- Closes a servo, guides its shafts, carries its mounts; 20,000 a year.
- Datum: centre of the lower rim, x lengthwise, mm. The rim presses a 0.8 seal round 38.7 x 18.6.
- Mount: opening 41 x 20.7; 4.7 holes on 48 x 10, seat at 4.6.
- Case spigot and deck: 38.44 x 18.1, corners cut 5.6; deck top, 2.3, carries it.
- x -10.8: bearing 6 x 10 x 2.5 from 10.8, 90 N; 5.99 shaft through.
- x 0 and 9: bushes, 3 x 1.4 shank, 0.3 flange from 10.8; pins reach 12.9; 80 N.
- Gears: radius 8.2 at x -10.8, 4.7 to 8.4; 7.35 at x 0, 8.5 to 10.7; 7.5 at x 9, 3.7 to 4.8.
- Stop pin: 1.5 across, 5.9 from output, 8.2 to 10.2, toward -x; stop at ±95°, 132 N.
- Screws: four, 2 mm, at ±17.8, ±7.8, tips 9.0.
- Label: 14.8 x 14.6 x 0.2 at x 5.1.

Mounts, bearing, bushes and stops must sit true to each other, so one moulding carries them all. PA6-GF30 is stiff enough and takes screw threads directly. The mould parts at the tabs' underside, and the outer walls draft 0.6° both ways from there.

The largest gear leaves about 0.9 mm of wall at the output end. The bearing seat is 10.1 mm across with eight ribs that crush from 9.92 mm, so it grips without a precise bore. Webs 0.9 mm thick join the bearing housing and the 5.2 mm bush bosses, and brace the bosses to the side walls.

Two lugs, 3.5 mm thick, hang from the roof beside the bearing. Each has a hollow 0.3 mm deep in which the stop pin lands, so the load is not on a line. The 1.6 mm screw pilots start at height 4.1, which gives each screw 4.9 mm of thread. The mounting holes open outward through 3.7 mm slots. A shallow recess places the label.

The model, in build123d:

```python
"""Top cover. Its origin is the centre of the lower rim; HEIGHT and the Z values count from the servo's base, 11.9 below it."""

import math
from collections import namedtuple
from build123d import *

LENGTH, WIDTH, HEIGHT = 40.3, 20.2, 26.1
CORNER_R = 1.4
DRAFT = 0.6
EDGE_R = 0.2
ROOT_R, INNER_R = 0.3, 1  # inside corners of the mouldings
LEAD_IN = 0.3
FIT = 0.05  # a side, between nesting case parts
BAND_Z1 = 11.3
SEAM_GAP = 0.6
UPPER_SEAM_Z = BAND_Z1 + SEAM_GAP
SCREW_X, SCREW_Y = 17.8, 7.8
SCREW_CLEAR_D, SCREW_PILOT_D = 2.2, 1.6
PILOT_Z0, PILOT_Z1 = 16, 22
OUTPUT_X = -10.8
Gear = namedtuple("Gear", "module teeth shift backlash")  # backlash comes off each tooth
PINION_LASH, WHEEL_LASH, PLATING = 0.015, 0.035, 0.005  # 0.05 a mesh once the wheels are plated
FINE_SHIFT = -0.5  # the three fine wheels are cut further in than their pinions stand out, which leaves room for the moulded centres
SECOND_PINION, THIRD_WHEEL = Gear(0.3, 12, 0.4, PINION_LASH), Gear(0.3, 48, FINE_SHIFT, WHEEL_LASH)
THIRD_PINION, OUTPUT_WHEEL = Gear(0.4, 14, 0.5, PINION_LASH), Gear(0.4, 40, -0.5, WHEEL_LASH + 2 * PLATING)
GAP = 0.2  # between parts that pass each other


def pitch_r(gear):
    return gear.module * gear.teeth / 2


CENTRE_X = OUTPUT_X + pitch_r(OUTPUT_WHEEL) + pitch_r(THIRD_PINION)
SECOND_X = CENTRE_X + pitch_r(THIRD_WHEEL) + pitch_r(SECOND_PINION)
TRAVEL, OVERTRAVEL = 90, 5  # the controller's limit to each side of neutral, and the free run from there to the stop
CASE_TOP_Z = 13.0
SPIGOT = (38.44, 18.1, 5.6)
SHOULDER_Z, STEP_Z = 24.0, 25.1
PLATEAU_R, PLATEAU_END_X, PLATEAU_CORNER_R = 9.2, 19.3, 0.5
BEVEL_W, BEVEL_H = 0.85, 0.5
RAMP_X0, RAMP_X1 = 14.1, 15.7
BOSS_D, BOSS_H, SHAFT_HOLE_D = 10, 0.15, 6.2  # grease in this gap keeps dust out; the servo has no water rating
TAB_Z, TAB_T, TAB_SPAN, TAB_W, TAB_R = 16.5, 2.4, 53.6, 18.4, 1.1
MOUNT_PITCH, MOUNT_D, MOUNT_SLOT = (48, 10), 4.7, 3.7  # standard servo mounting pattern, 48 x 10
RIB_SPAN, RIB_W, RIB_H, RIB_R = 48.2, 2.0, 0.9, 0.8
LABEL_X, LABEL_L, LABEL_W, LABEL_T, LABEL_R = 5.1, 14.8, 14.6, 0.2, 1.0
ROOM_R, ROOM_END_X, ROOM_CUT, ROOM_Z = 8.45, 18.6, 4.8, 22.8  # round the gears
LOFT_R, LOFT_END_X, ROOF_Z = 8, 13.2, 24.8  # under the plateau
STEP_ROOM_END_X, STEP_ROOM_CUT, STEP_ROOF_Z = 18, 4.6, 23.8  # under the step
SEAT_WALL, BUSH_BOSS_D, WEB_T = 1.2, 5.2, 0.9
SEAT_RIBS, SEAT_RIB_W, CRUSH = 8, 1.2, 0.08  # crush ribs round the upper bearing
LUG_T, CRADLE = 3.5, 0.3  # the lugs that stop a horn turned by hand, and the hollow in which the pin lands
DECK_T = 1.2
DECK_Z = CASE_TOP_Z + DECK_T
THRUST_Z, END_FLOAT = 22.7, 0.2  # each shaft rests on the deck and may rise this far, to the cover's bushes and bearing
OUTPUT_WHEEL_Z = (16.6, 20.1)
PIN_D = 1.5
CENTRE_PIN_L = 11.8
BUSH_D = 3
BUSH_L = 1.4
BUSH_FLANGE_T = 0.3
STOP_R = 5.9
STOP_PIN_D = 1.5
UPPER_BEARING, UPPER_BEARING_Z = (6, 10, 2.5), THRUST_Z  # MR106
RING_T = 0.7
SCREW_PLACES = [(sx * SCREW_X, sy * SCREW_Y) for sx in (-1, 1) for sy in (-1, 1)]


def levels(origin_z):
    """Sketch planes by height above the base, for a piece whose origin lies at origin_z."""
    return lambda z: Plane.XY.offset(z - origin_z)


def lean(height):
    """How far a drafted wall moves in over a height."""
    return height * math.tan(math.radians(DRAFT))


def octagon_corners(size, end_x=None):
    """A rectangle with its corners cut away for the case screws; end_x ends it square at that x."""
    x, y, cut = size[0] / 2, size[1] / 2, size[2]
    far = [(x - cut, -y), (x, cut - y), (x, y - cut), (x - cut, y)] if end_x is None else [(end_x, -y), (end_x, y)]
    return [*far, (cut - x, y), (-x, y - cut), (-x, cut - y), (cut - x, -y)]


def octagon(size, radius=0, end_x=None, grow=0):
    with BuildSketch() as outline:
        Polygon(*octagon_corners(size, end_x), align=None)
        if radius:
            fillet(outline.vertices(), radius)
        if grow:
            offset(amount=grow, kind=Kind.INTERSECTION)
    return outline.sketch


def round_nosed(radius, end_x, corner_r=0, corner_cut=0):
    """Round about the output, and straight from there to end_x."""
    with BuildSketch() as outline:
        with BuildLine():
            Polyline((OUTPUT_X, -radius), (end_x, -radius), (end_x, radius), (OUTPUT_X, radius))
            ThreePointArc((OUTPUT_X, radius), (OUTPUT_X - radius, 0), (OUTPUT_X, -radius))
        make_face()
        if corner_r:
            fillet(outline.vertices().group_by(Axis.X)[-1], corner_r)
        if corner_cut:
            chamfer(outline.vertices().group_by(Axis.X)[-1], corner_cut)
    return outline.sketch


def polar(radius, angle):
    return radius * math.cos(angle), radius * math.sin(angle)


def half_section(points):
    """(radius, height) corners as a face in the XZ plane, to be revolved."""
    with BuildSketch(Plane.XZ) as section:
        Polygon(*points, align=None)
    return section.sketch


at = levels(UPPER_SEAM_Z)
bush_z = THRUST_Z + BUSH_FLANGE_T
bearing_top = UPPER_BEARING_Z + UPPER_BEARING[2]
with BuildPart() as cover:
    # Walls, drafted both ways from the tabs' underside
    with BuildSketch(at(TAB_Z)) as outline:
        RectangleRounded(LENGTH, WIDTH, CORNER_R)
    extrude(outline.sketch, SHOULDER_Z - TAB_Z, taper=DRAFT)
    extrude(outline.sketch, UPPER_SEAM_Z - TAB_Z, taper=DRAFT)
    fillet(cover.edges().group_by(Axis.Z)[-1], EDGE_R)

    # Bevelled plateau, which ramps down to a low step at the motor end
    with BuildPart() as plateau:
        foot_z, bevel_z = SHOULDER_Z - 2 * EDGE_R, HEIGHT - BEVEL_H
        extrude(at(foot_z) * round_nosed(PLATEAU_R, PLATEAU_END_X, PLATEAU_CORNER_R), bevel_z - foot_z, taper=DRAFT)
        bevel_foot = round_nosed(PLATEAU_R - lean(bevel_z - foot_z), RAMP_X1 + BEVEL_W)
        extrude(at(bevel_z) * bevel_foot, BEVEL_H, taper=math.degrees(math.atan2(BEVEL_W, BEVEL_H)))
        with BuildSketch(Plane.XZ):
            with Locations((0, -UPPER_SEAM_Z)):
                Polygon((RAMP_X0, HEIGHT), (RAMP_X1, STEP_Z), (LENGTH / 2, STEP_Z), (LENGTH / 2, HEIGHT), align=None)
        extrude(amount=WIDTH / 2, both=True, mode=Mode.SUBTRACT)
        fillet(plateau.edges().filter_by_position(Axis.Z, STEP_Z - UPPER_SEAM_Z - FIT, HEIGHT), EDGE_R)
    with BuildSketch(at(HEIGHT)):
        with Locations((OUTPUT_X, 0)):
            Circle(BOSS_D / 2)
    extrude(amount=BOSS_H, taper=30)
    with BuildSketch(at(HEIGHT)):
        with Locations((LABEL_X, 0)):
            RectangleRounded(LABEL_L + 4 * FIT, LABEL_W + 4 * FIT, LABEL_R + 2 * FIT)
    extrude(amount=-LABEL_T, taper=5, mode=Mode.SUBTRACT)

    # Mounting tabs with open holes, and a rib on each
    with BuildPart() as tabs:
        with BuildSketch(at(TAB_Z)):
            RectangleRounded(TAB_SPAN, TAB_W, TAB_R)
        extrude(amount=TAB_T, taper=DRAFT)
        with BuildSketch(at(TAB_Z)):
            with GridLocations(*MOUNT_PITCH, 2, 2):
                Circle(MOUNT_D / 2)
            with GridLocations(TAB_SPAN, MOUNT_PITCH[1], 2, 2):
                Rectangle(TAB_SPAN - MOUNT_PITCH[0], MOUNT_SLOT)
        extrude(amount=TAB_T, taper=-DRAFT, mode=Mode.SUBTRACT)
        fillet(tabs.edges().group_by(Axis.Z)[-1], EDGE_R)
        with BuildSketch(at(TAB_Z + TAB_T)):
            RectangleRounded(RIB_SPAN, RIB_W, RIB_R)
        extrude(amount=RIB_H, taper=DRAFT)
        fillet(tabs.edges().group_by(Axis.Z)[-1], EDGE_R)

    # Rooms for spigot and deck, for the gears, and under the step and the plateau
    mouth = octagon(SPIGOT, grow=FIT + lean(DECK_Z - UPPER_SEAM_Z))
    extrude(at(UPPER_SEAM_Z) * mouth, DECK_Z - UPPER_SEAM_Z, taper=DRAFT, mode=Mode.SUBTRACT)
    for outline, z0, z1 in ((round_nosed(ROOM_R, ROOM_END_X, corner_cut=ROOM_CUT), DECK_Z, ROOM_Z),
                            (round_nosed(LOFT_R, STEP_ROOM_END_X, corner_cut=STEP_ROOM_CUT), ROOM_Z, STEP_ROOF_Z),
                            (round_nosed(LOFT_R - ROOT_R - FIT, LOFT_END_X, INNER_R), STEP_ROOF_Z, ROOF_Z)):
        with BuildPart(mode=Mode.SUBTRACT) as room:
            extrude(at(z0) * outline, z1 - z0, taper=DRAFT)
            fillet(room.edges().group_by(Axis.Z)[-1], ROOT_R)

    # Bearing housing, bush bosses and the webs that brace them
    with BuildSketch(at(ROOF_Z)):
        with Locations((OUTPUT_X, 0)):
            Circle(UPPER_BEARING[1] / 2 + SEAT_WALL)
    extrude(amount=UPPER_BEARING_Z - ROOF_Z, taper=DRAFT)
    with BuildSketch(at(ROOF_Z)):
        with Locations((CENTRE_X, 0), (SECOND_X, 0)):
            Circle(BUSH_BOSS_D / 2)
    extrude(amount=bush_z - ROOF_Z, taper=DRAFT)
    with BuildSketch(at(ROOF_Z)):
        with Locations(((OUTPUT_X + SECOND_X) / 2, 0)):
            Rectangle(SECOND_X - OUTPUT_X, WEB_T)
        with Locations((CENTRE_X, 0), (SECOND_X, 0)):
            Rectangle(WEB_T, 2 * ROOM_R)
    extrude(amount=bush_z + GAP - ROOF_Z, taper=DRAFT)

    # Stop lugs, each with its cradle
    lug_z = OUTPUT_WHEEL_Z[1] + END_FLOAT + GAP
    stop_x, stop_y = polar(STOP_R, math.radians(180 - TRAVEL - OVERTRAVEL))
    with BuildSketch(at(ROOF_Z)):
        with Locations((OUTPUT_X + stop_x + (STOP_PIN_D + LUG_T) / 2 - CRADLE, 0)):
            Rectangle(LUG_T, 2 * (ROOM_R + GAP))
            Rectangle(LUG_T, UPPER_BEARING[1] + GAP, mode=Mode.SUBTRACT)
    extrude(amount=lug_z - ROOF_Z, taper=DRAFT)
    with BuildSketch(at(UPPER_BEARING_Z)):
        with Locations((OUTPUT_X + stop_x, -stop_y), (OUTPUT_X + stop_x, stop_y)):
            Circle(STOP_PIN_D / 2)
    extrude(amount=lug_z - UPPER_BEARING_Z, taper=-DRAFT, mode=Mode.SUBTRACT)

    # Ribbed seat of the bearing, sockets of the bushes, and the shaft's way out
    seat_r, relief_r = UPPER_BEARING[1] / 2 + FIT, UPPER_BEARING[1] / 2 - RING_T
    with BuildPart(mode=Mode.PRIVATE) as seat:
        revolve(half_section([(0, UPPER_BEARING_Z), (seat_r + GAP, UPPER_BEARING_Z), (seat_r, UPPER_BEARING_Z + LEAD_IN), (seat_r, bearing_top),
                              (relief_r, bearing_top), (relief_r - FIT, bearing_top + GAP), (SHAFT_HOLE_D / 2 + FIT, bearing_top + GAP),
                              (SHAFT_HOLE_D / 2, HEIGHT + BOSS_H), (0, HEIGHT + BOSS_H)]), Axis.Z)
        rib_r, rib_angle = (UPPER_BEARING[1] - CRUSH) / 2, math.degrees(SEAT_RIB_W / seat_r)
        with BuildPart(mode=Mode.PRIVATE) as rib:
            revolve(half_section([(seat_r + FIT, UPPER_BEARING_Z + LEAD_IN), (rib_r, UPPER_BEARING_Z + 2 * LEAD_IN), (rib_r, bearing_top),
                                  (seat_r + FIT, bearing_top)]), Axis.Z, rib_angle)
        with PolarLocations(0, SEAT_RIBS, -rib_angle / 2):
            add(rib.part, mode=Mode.SUBTRACT)
    with Locations((OUTPUT_X, 0, -UPPER_SEAM_Z)):
        add(seat.part, mode=Mode.SUBTRACT)
    bush_r, socket_z, pin_top = BUSH_D / 2, bush_z + BUSH_L + GAP, CASE_TOP_Z + CENTRE_PIN_L
    with BuildPart(mode=Mode.PRIVATE) as socket:
        revolve(half_section([(0, bush_z), (bush_r + GAP, bush_z), (bush_r, bush_z + LEAD_IN), (bush_r, socket_z), (PIN_D / 2 + GAP, socket_z),
                              (PIN_D / 2 + 2 * FIT, pin_top + GAP), (0, pin_top + GAP)]), Axis.Z)
    with Locations((CENTRE_X, 0, -UPPER_SEAM_Z), (SECOND_X, 0, -UPPER_SEAM_Z)):
        add(socket.part, mode=Mode.SUBTRACT)

    # Stepped holes in which the case screws form their threads
    with BuildPart(mode=Mode.PRIVATE) as pilot:
        clear_r, pilot_r = SCREW_CLEAR_D / 2, SCREW_PILOT_D / 2
        revolve(half_section([(0, UPPER_SEAM_Z), (clear_r, UPPER_SEAM_Z), (clear_r - FIT, PILOT_Z0 - 2 * LEAD_IN), (pilot_r, PILOT_Z0),
                              (pilot_r, PILOT_Z1), (0, PILOT_Z1)]), Axis.Z)
    with Locations(*[(x, y, -UPPER_SEAM_Z) for x, y in SCREW_PLACES]):
        add(pilot.part, mode=Mode.SUBTRACT)

result = cover.part
```
